A hollow needle, 1.6 mm outside with a 0.5 mm bore, pierces the caps of blood tubes; this part carries it and joins it to a flexible tube. It rides on a vertical slide plate, held by two M3 screws 16 mm apart, with the needle's axis midway between them and 8 mm in front of the plate. The tube is also 1.6 mm outside and arrives from above in a flat-bottomed M5 nut, whose ferrule and stud reach 8 mm. Thrust is up to 60 N upward, and the pull on the way out is smaller. Blood, diluent and cleaner pass through, and no pocket may hold old blood. One per machine makes 1,000 a year.

Thrust, blood and cleaner together call for 316 stainless. A block of 24 x 16 x 20 mm gives the screws, the needle and the nut each a square face, and it is milled.

The needle enters a 1.7 mm hole, 10 mm deep, and is bonded there. It butts on the hole's floor, so the bond takes only the pull. A 1 mm hole goes on upward, which leaves a ring of 1.2 mm² under the needle's end: 60 N makes 49 MPa, safe in this steel.

The tube's port is 7 mm deep, 1 mm less than the nut's reach. The nut's head therefore never touches the block, and ferrule and tube end press on the flat floor without a pocket round them. Between both floors lie 3 mm of the 1 mm hole, about 2.4 µl. That is wider than the needle's bore, a small volume I accept and flush. The M3 threads run right through, which is easier to tap and clean.

The model, in CadQuery:

```python
"""Needle holder."""

import cadquery as cq

M3 = 3
M5 = 5
NEEDLE_D = 1.6
WASH_SIZE = (24, 16, 20)
WASH_HOLES = 8
FERRULE_PORT = 7


def needle_block():
    """The needle's axis is z; the block is screwed on by its -y face."""
    return (
        cq.Workplane("XY")
        .box(*WASH_SIZE)
        .faces("<Y")
        .workplane(origin=(0, 0, 0))
        .pushPoints([(-WASH_HOLES, 0), (WASH_HOLES, 0)])
        .hole(M3)
    )


def make_needle_holder():
    high = WASH_SIZE[2]
    return (
        needle_block()
        .faces("<Z")
        .workplane(origin=(0, 0, 0))
        .hole(NEEDLE_D + 0.1, high / 2)  # the needle butts on this hole's floor, which takes its thrust
        .faces(">Z")
        .workplane(origin=(0, 0, 0))
        .hole(1, high)
        .faces(">Z")
        .workplane(origin=(0, 0, 0))
        .hole(4.2, FERRULE_PORT)  # the tube's end bears on this flat floor
        .faces(">Z")
        .workplane(origin=(0, 0, 0))
        .hole(M5, FERRULE_PORT - 1.5)
    )


result = make_needle_holder()
```
